Cover a 74 × 40 mm chip and lead air, light and a push rod down to it. From the chip's middle and top face: this part's top is at 9.8 mm, under a label and a reader's gasket; a Ø6 funnel rises through it at (14.4, -31.2). Air at 0.5 bar goes to vents at (9.4, 31), (9.4, 2.7), (-12.5, 12.4), (-12.5, -16.5), (3.5, -5.8) and (14.4, 17), the last from a port at (9.4, 12.4), above a Ø19.4 blister. The vents and the blister's edge carry 1 mm foam to be squeezed by 30%. A plunger with a Ø13.2 foot and Ø9 body moves at (0, 12.4), pushed by a Ø6 rod. A camera sees a Ø5 chamber at (-1.6, -21.6); users look at (4.4, -13.5). Ø2.8 holes go 3 mm down through the chip at (14.4, 24), (-12.5, 18.3), (11.3, -15.5) and (-10, -32.7).

One injection moulding in PS can do all of this, since everything points up or down. It is a 1.3 mm deck and skirt with 0.5° of draft, and the tubes hang from the deck.

The skirt stands on the chip and sets the height. The tubes' feet stop 0.7 mm above it, so the 1 mm foam under them is squeezed by 30%. A tube straight down from (9.4, 12.4) would land on the blister, so a groove 0.6 mm wide in the top face, roofed by the label, leads that air to (14.4, 17).

A sleeve guides the plunger, and the deck's Ø7.4 opening passes the rod but not the Ø9 body. The camera's well narrows from Ø9.8 to Ø8, still wider than the chamber.

Four Ø2.4 stakes go through the chip and are hot-formed into Ø4.4 heads, which hold the foam squeezed without screws. They are cored at the root against sink marks.

CAD program (FreeCAD, mm):

```python
"""Housing. A deck with a skirt; wells, chimneys, sleeve and stakes hang from it."""

import math

import FreeCAD as App
import Part
from FreeCAD import Vector

LENGTH, WIDTH, HEIGHT, CORNER, TOP_EDGE_R = 74, 40, 15, 5.5, 0.5
LABEL_T = 0.2
LID_H, PLATE_T = 2.8, 2.2  # the layers under the housing
HOUSING_H = HEIGHT - LID_H - PLATE_T - LABEL_T
WALL, INNER_WALL, DRAFT, ROOT_R = 1.3, 1.2, 0.5, 0.4
PORT = (14.4, -31.2)
FILL, FILL_D = (4.4, -13.5), 3.2
WINDOW, WINDOW_D = (-1.6, -21.6), 9.8
BUFFER = (0, 12.4)
BUFFER_D = 7.4
AIR_LEFT = -12.5
AIR_RIGHT = 9.4
WASTE_AIR, DILUENT_AIR, MIXER_AIR = (AIR_RIGHT, 31), (AIR_RIGHT, BUFFER[1]), (AIR_RIGHT, 2.7)
WASH_AIR, READ_AIR, METER_AIR = (AIR_LEFT, BUFFER[1]), (AIR_LEFT, -16.5), (3.5, -5.8)
AIR_PORTS = [WASTE_AIR, MIXER_AIR, WASH_AIR, READ_AIR, METER_AIR, DILUENT_AIR]
DILUENT_VENT, GROOVE = (PORT[0], 17), 0.6  # a groove, narrow enough for the label to bridge, leads this port past the blister
VENTS = [*AIR_PORTS[:-1], DILUENT_VENT]
CHIMNEY_D = 4.8
CHIMNEY_BORE = 1.8
WINDOW_FOOT_D, WINDOW_LEAN = 8, 5.5
STAKES = [(PORT[0], 24), (AIR_LEFT, 18.3), (11.3, -15.5), (-10, -32.7)]
STAKE_D = 2.4
STAKE_HEAD_D = 4.4
STAKE_HEAD_H = 1
FOOT_Z = 0.7
FUNNEL_D = 6
FUNNEL_PLAY = 0.4
LID_T = 0.8
FOOT_D = 13.2
PLUNGER_PLAY = 0.3
CHANNEL_DRAFT = 5


def outline(inset, z):
    """The rounded rectangle, as a wire at height z."""
    x, y = WIDTH / 2 - CORNER, LENGTH / 2 - CORNER
    arcs = [
        Part.makeCircle(CORNER - inset, Vector(cx, cy, z), Vector(0, 0, 1), start, start + 90)
        for cx, cy, start in [(x, y, 0), (-x, y, 90), (-x, -y, 180), (x, -y, 270)]
    ]
    edges = []
    for i, arc in enumerate(arcs):
        edges += [Part.makeLine(arcs[i - 1].Vertexes[-1].Point, arc.Vertexes[0].Point), arc]
    return Part.Wire(edges)


def block(inset, height):
    """The outline raised from z = 0, its sides drafted inwards."""
    top_inset = inset + height * math.tan(math.radians(DRAFT))
    return Part.makeLoft([outline(inset, 0), outline(top_inset, height)], True, True)


def post(at, d, low, high, lean=-DRAFT):
    """A round prism, d across at its top; its sides lean out by that many degrees on the way down."""
    low_r = d / 2 + (high - low) * math.tan(math.radians(lean))
    return Part.makeCone(low_r, d / 2, high - low, Vector(*at, low))


def channel(start, end, width, low, high):
    """A straight groove between two points, width across at its top."""
    a, b = Vector(*start, 0), Vector(*end, 0)
    side = Vector(0, 0, 1).cross(b - a).normalize()
    top = side * (width / 2)
    bottom = side * (width / 2 - (high - low) * math.tan(math.radians(CHANNEL_DRAFT)))
    up, down = a + Vector(0, 0, high), a + Vector(0, 0, low)
    profile = Part.makePolygon([up - top, up + top, down + bottom, down - bottom, up - top])
    return Part.Face(profile).extrude(b - a)


staked = True

deck = HOUSING_H - WALL
housing = block(0, HOUSING_H)
housing = housing.makeFillet(TOP_EDGE_R, [e for e in housing.Edges if e.CenterOfMass.z > HOUSING_H - 0.01])
housing = housing.cut(block(WALL, deck))

posts, bores = [], []
# Fill-check well and air chimneys
for at, d, bore in [(FILL, FILL_D + 2 * INNER_WALL, FILL_D)] + [(at, CHIMNEY_D, CHIMNEY_BORE) for at in VENTS]:
    posts.append(post(at, d, FOOT_Z, deck))
    bores.append(post(at, bore, FOOT_Z, HOUSING_H))
bores.append(post(DILUENT_AIR, CHIMNEY_BORE, HOUSING_H - GROOVE, HOUSING_H, -CHANNEL_DRAFT))
bores.append(channel(DILUENT_AIR, DILUENT_VENT, GROOVE, HOUSING_H - GROOVE, HOUSING_H))
# Optical well
posts.append(post(WINDOW, WINDOW_D + 2 * INNER_WALL, FOOT_Z, deck, -WINDOW_LEAN))
bores.append(Part.makeCone(WINDOW_FOOT_D / 2, WINDOW_D / 2, HOUSING_H - FOOT_Z, Vector(*WINDOW, FOOT_Z)))
# Plunger sleeve, under a lip that keeps the plunger in; its foot presses on the blister's seal
posts.append(post(BUFFER, FOOT_D + PLUNGER_PLAY + 2 * WALL, FOOT_Z, deck))
bores.append(post(BUFFER, FOOT_D + PLUNGER_PLAY, FOOT_Z, deck, DRAFT))
bores.append(post(BUFFER, BUFFER_D, deck, HOUSING_H))
# Stakes through plate and lid, cored at the root; as moulded, each ends in a stud of its head's volume
under = -PLATE_T - LID_T
end_d, end_h = (STAKE_HEAD_D, STAKE_HEAD_H) if staked else (STAKE_D, STAKE_HEAD_H * (STAKE_HEAD_D / STAKE_D) ** 2)
for at in STAKES:
    posts.append(post(at, STAKE_D + 2 * (deck - under) * math.tan(math.radians(DRAFT)), under, deck))
    posts.append(post(at, end_d, under - end_h, under))
    bores.append(post(at, STAKE_D / 2, deck - WALL, HOUSING_H))
housing = housing.multiFuse(posts).removeSplitter()
housing = housing.cut(bores).removeSplitter()

ceiling = max((f for f in housing.Faces if abs(f.CenterOfMass.z - deck) < ROOT_R), key=lambda f: f.Area)
housing = housing.makeFillet(ROOT_R, ceiling.Edges)
# Opening for the funnel
housing = housing.cut(post(PORT, FUNNEL_D + FUNNEL_PLAY, deck, HOUSING_H, DRAFT))

result = housing
Part.show(result)
```
